A desktop robot hand of about 400 g needs a stand, 100 a year, that holds it leaning 20° forward on an indoor bench. The hand ends in an oval wrist plate of 65 x 50.4 mm whose centre, the datum, lies 40.6 mm above the bench; measured in the plate, three 2.5 mm pilot holes for M3 lie at (-16, -13.5), (13, -13.5) and (-23.5, 5.5) mm, y to the rear, each in a conical socket 6.2 mm wide and 1.4 mm deep. With the fingers forward the weight acts about 60 mm ahead of the datum and 50 g may hang 169 mm ahead, while a supply socket reaches 11 mm below the plate, must be plugged from underneath, and has a twin lead of 2.3 x 4.6 mm that leaves at the back and may be tugged. The socket sits on a 1.6 mm board against the plate's underside, which covers x -18.5 to 28 and y -8.5 to 19 mm from the datum, less the rear corner cut off straight from (28, 9) to (18, 19), and with a tongue forward to y -21.5 between x -10.5 and 7.5.

The stand must keep a forward-leaning hand upright and leave its supply plug reachable. I print it in PLA on its base, which needs no tooling.

- **Feet:** two feet, splayed 21°, put the toes 117 mm ahead of the datum. About the toes, 50 g x 52 mm tips and 400 g x 57 mm holds, nearly nine times as much.
- **Cup:** a wall of about 2.2 mm, 2.0 at its thinnest, runs from a 71 x 61 mm oval on the bench to the wrist's oval, whose plane carries the 20° lean.
- **Floor:** it is open inside a 7 mm rim, for a screwdriver and for fingers on the plug.
- **Screws:** three bosses grow out of the wall on slopes and stop 0.5 mm short of the board. Cones on them enter the plate's sockets and locate the hand, and the M3 heads sit in counterbores 7 mm below the joint.
- **Lead:** a cleat at the back has a winding groove, 2.2 mm wide and 5 mm high. The 2.3 mm lead is pressed in on edge, and the bends take a tug.

The part in build123d (millimetres):

```python
"""Stand, as it stands. Origin on the bench, 40.6 below the datum and 16.4 behind it; y to the rear, z up.
HAND is the leaning hand's own frame, in which the datum lies at (0, 7.5, -132) and the wrist screws are placed."""

import math
from build123d import *

KNUCKLE_Y, KNUCKLE_Z, LEAN = -68.6, 162.1, 20
M3_SINK = 6.4
M3_FREE = 3.3
SPIGOT_D = 6
SPIGOT_H = 1.2
CUP_TOP_Z, CUP_TOP_Y, CUP_TOP, CUP_FLOOR_Y, CUP_FLOOR, CUP_FULL, CUP_WALL = -132, 7.5, (32.5, 25.2), -1, (35.5, 30.5), (2.4, 2.2), 2.4  # the last is the floor's thickness, and how far the inside is set in; the sloping wall comes out a little thinner
FOOT_TIP, FOOT_SPLAY, FOOT_W = (54.8, -133.4), 21, 8.4
FOOT_SIDE = [(0, 0), (0, 1), (6, 5), (14, 8.4), (104, 29.3), (109, 29.3), (120, 0)]  # back from the toe, up
FLOOR_RIM = 7  # the floor is open for a driver, and for two fingers on the supply's plug
CLEAT, CLEAT_H, CLEAT_R = [(-4, 12), (8, 12), (8, 34), (-4, 34)], 7, 2
GROOVE, GROOVE_R, GROOVE_W, GROOVE_H = [(0, 9), (0, 14.5), (4, 19.5), (0, 24.5), (0, 33)], 3.5, 2.2, 5
WRIST_BOSS = (9, 8)
WRIST_GRIP = 7
WRIST_SCREWS = [(-16, -6, 90), (13, -6, 90), (-23.5, 13, 0)]  # x, y, and the way that the boss looks
HAND = Pos(0, KNUCKLE_Y, KNUCKLE_Z) * Rot(LEAN, 0, 0)
OVER = Rot(180, 0, 0)


def slab(x, y, z):
    """A box between two limits on each axis."""
    return Solid.make_box(x[1] - x[0], y[1] - y[0], z[1] - z[0], Plane(origin=(x[0], y[0], z[0])))


def rod(d, z0, z1):
    return Solid.make_cylinder(d / 2, z1 - z0, Plane.XY.offset(z0))


def turned(side):
    """A solid of revolution from its half section, given as (radius, height)."""
    return Solid.revolve(Face(Wire.make_polygon([(r, 0, z) for r, z in side])), 360, Axis.Z)


def screw_way(depth, d=M3_FREE):
    """The room for a countersunk M3 whose head ends at z = 0, over a free hole or a pilot hole."""
    rim = M3_SINK / 2
    return turned([(0, 3), (rim, 3), (rim, 0), (d / 2, d / 2 - rim), (d / 2, -depth), (0, -depth)])


def spigot(play=0):
    """A locating cone that stands on z = 0; with play, its socket."""
    return Solid.make_cone(SPIGOT_D / 2 + play, SPIGOT_D / 2 + play - 0.6, SPIGOT_H + 2 * play)


def oval(x, y, half_x, half_y, full, at=Plane.XY):
    """A closed section, fuller than an ellipse; full may be a pair, for the +x and the -x half."""
    points = []
    for k in range(24):
        c, s = math.cos(k * math.pi / 12), math.sin(k * math.pi / 12)
        n = full[c < 0] if isinstance(full, tuple) else full
        r = (abs(c) ** n + abs(s) ** n) ** (-1 / n)
        points.append(at.from_local_coords((x + half_x * r * c, y + half_y * r * s)))
    return Wire([Edge.make_spline(points, periodic=True, parameters=list(range(25)))])


def cup_body(wall=0):
    top = Plane(HAND * Pos(0, 0, CUP_TOP_Z + wall))
    floor = oval(0, CUP_FLOOR_Y - wall * math.tan(math.radians(LEAN)), CUP_FLOOR[0] - wall, CUP_FLOOR[1] - wall, CUP_FULL[1], Plane.XY.offset(wall))
    return Solid.make_loft([floor, oval(0, CUP_TOP_Y, CUP_TOP[0] - wall, CUP_TOP[1] - wall, CUP_FULL[0], top)], ruled=True)


def wrist_places():
    """Where each wrist screw passes the cup's rim; +x looks into the cup."""
    return [Pos(x, y, CUP_TOP_Z) * Rot(0, 0, turn) for x, y, turn in WRIST_SCREWS]


with BuildPart() as foot:
    with BuildSketch(Plane.YZ):
        Polygon(*FOOT_SIDE, align=None)
    extrude(amount=FOOT_W / 2, both=True)
    chamfer([e for e in foot.edges() if e.center().Z > 2 and e.center().Y < FOOT_SIDE[4][0] and abs(e.center().X) > 1], 0.7)
with BuildPart() as stand:
    add(cup_body())
    add([Pos(side * FOOT_TIP[0], FOOT_TIP[1]) * Rot(0, 0, side * FOOT_SPLAY) * foot.part for side in (1, -1)])
    add(cup_body(CUP_WALL), mode=Mode.SUBTRACT)
    add(Solid.extrude(Face(oval(0, CUP_FLOOR_Y, CUP_FLOOR[0] - FLOOR_RIM, CUP_FLOOR[1] - FLOOR_RIM, CUP_FULL[1], Plane.XY.offset(-1))), (0, 0, CUP_WALL + 2)), mode=Mode.SUBTRACT)
    with BuildPart(mode=Mode.PRIVATE) as cleat:
        with BuildSketch() as plan:
            Polygon(*CLEAT, align=None)
            fillet(plan.vertices(), CLEAT_R)
        extrude(amount=CLEAT_H)
    add([cleat.part & cup_body(CUP_WALL / 2), cleat.part & slab((-20, 20), (0, CUP_FLOOR_Y + CUP_FLOOR[1] - CUP_WALL), (0, CUP_WALL))])
    with BuildSketch():
        with BuildLine() as winding:
            FilletPolyline(*GROOVE, radius=GROOVE_R)
        SlotArc(winding.wire(), GROOVE_W)
    extrude(amount=GROOVE_H, mode=Mode.SUBTRACT)
    half, high = WRIST_BOSS[0] / 2, WRIST_BOSS[1]
    with BuildPart(mode=Mode.PRIVATE) as boss:  # grows out of the wall
        with BuildSketch(Plane.XZ):
            Polygon((half, 0), (half, -high), (-14, -34), (-14, 0), align=None)
        extrude(amount=half, both=True)
    for place in wrist_places():
        head = HAND * place * Pos(0, 0, -WRIST_GRIP) * OVER
        add([(HAND * place * boss.part) & cup_body(CUP_WALL / 2), HAND * place * spigot()])
        add([head * screw_way(WRIST_GRIP + 2), head * rod(M3_SINK, 0, 22)], mode=Mode.SUBTRACT)

result = stand.part
```
